Above the door of a drinks cooler, a steel header hides the fan space. This part closes the cold room behind that header.

Datum: header's outer face (y = 0, positive to the back), its lower edge (z = 0), cabinet middle (x = 0).
- The header is 0.8 mm thick. It must not meet cold air.
- The room's liner is 450 mm wide at the front, each side closing in by 1°. Its mouth flares out to the header with a 9 mm radius. Its ceiling starts at z = 151 and falls 3° to the back; corners have a 15 mm radius.
- Foam fills the space between this part and the header, at least 40 mm thick. It enters through three 25 mm ceiling holes at y = 27.
- The fan cover screws on from below at x = ±165, y = 31, z = 3, on a face rising 20° to the back. A 350 × 25 mm steel strip above takes the 3.5 mm screws.
- Two 1.6 mm lamp leads pass at x = −125, z = 137.
- It cools by 20 K in service.
- 4,000 a year.

The part must insulate, carry the fan cover and move with temperature. It is 2 mm ABS sheet, die-cut flat and bent hot in two places, with 3 mm inside radii. That avoids a mould.

From a 12 mm lap behind the header it dips about 5 mm below the steel edge, so no steel shows to the cold side. It then rises at 20° to suit the fan cover and turns up into a wall whose back face is at y = 50. That leaves 47 mm for foam and encloses the ceiling holes.

The ABS shrinks while the steel header stays warm: 223.5 mm × 90 × 10⁻⁶ × 20 K = 0.40 mm at each end. The lap therefore stands 0.8 mm off the header, for soft foam tape that gives in shear.

The length of 447 mm leaves about 0.6 mm a side at the back wall, for sealant. At the ends of the lap the liner's flare widens this gap to between 4 and 7 mm; the sealant must fill that too, or cold air reaches the header. The top corners follow the liner's 15 mm radius. Two 4 mm holes take the cover's screws and one of 8 mm the leads.

The model, in CadQuery:

```python
"""Header liner. Here z runs up from the ground under the cabinet, so the header's lower edge is at z = 1541."""

from math import cos, radians, tan
import cadquery as cq

SKIN = 0.8
FREE = 4
HEADER_Z = 1535
MOUTH_X = 225
MOUTH_TOP = 1692
LINER_R = 15
DRAFT = 1
FALL = 1  # of the liner's floor, back to the drain
CEILING = FALL + 2 * DRAFT
FACE_Z1 = HEADER_Z + 6
HEADER_T, HEADER_D, HEADER_LAP, LIP_SLOPE, LIP_SCREW = 2, 50, 12, 20, 30
TAPE_T = 0.8  # foam tape between the steel header and its liner
HEADER_Y = SKIN + TAPE_T
CANOPY_Z = 1661
LAMP_Y = 165  # the fan cover's screws, from the cabinet's middle
HARNESS = (-125, 428)
SIDES = (-1, 1)


def on_lip(y, out):
    """A (y, z) point on the header liner's sloping lip, the given distance below its mid-line."""
    slope = radians(LIP_SLOPE)
    return y, HEADER_Z + (y - HEADER_Y - HEADER_T / 2) * tan(slope) - out / cos(slope)


HEADER_HALF = MOUTH_X - 1.5
HEADER_TOP = MOUTH_TOP - (HEADER_D - SKIN) * tan(radians(CEILING)) - 0.5
OUTER_BENDS = [on_lip(y, HEADER_T / 2) for y in (HEADER_Y, HEADER_D)]
INNER_BENDS = [on_lip(y, -HEADER_T / 2) for y in (HEADER_D - HEADER_T, HEADER_Y + HEADER_T)]
HEADER_LINE = [
    (HEADER_Y, FACE_Z1 + HEADER_LAP),
    *OUTER_BENDS,
    (HEADER_D, HEADER_TOP),
    (HEADER_D - HEADER_T, HEADER_TOP),
    *INNER_BENDS,
    (HEADER_Y + HEADER_T, FACE_Z1 + HEADER_LAP),
]

header = cq.Workplane("YZ").polyline(HEADER_LINE).close().extrude(HEADER_HALF, both=True)

# the inside radius of the bends is 1.5 thicknesses
for bends, radius in ((OUTER_BENDS, 2.5 * HEADER_T), (INNER_BENDS, 1.5 * HEADER_T)):
    for y, z in bends:
        header = header.edges(cq.selectors.NearestToPointSelector((0, y, z))).fillet(radius)

header = header.edges("|Y").edges(">Z").fillet(LINER_R)

lip_holes = (
    cq.Workplane("XY", origin=(0, HEADER_Y + HEADER_T / 2, HEADER_Z))
    .transformed(rotate=(180 + LIP_SLOPE, 0, 0))
    .pushPoints([(s * LAMP_Y, -LIP_SCREW) for s in SIDES])
    .circle(FREE / 2)
    .extrude(HEADER_T, both=True)
)
grommet_hole = (
    cq.Workplane("XZ", origin=(HARNESS[0], 0, CANOPY_Z + 17))
    .circle(8 / 2)
    .extrude(-2 * HEADER_D)
)

result = header.cut(lip_holes).cut(grommet_hole)
```
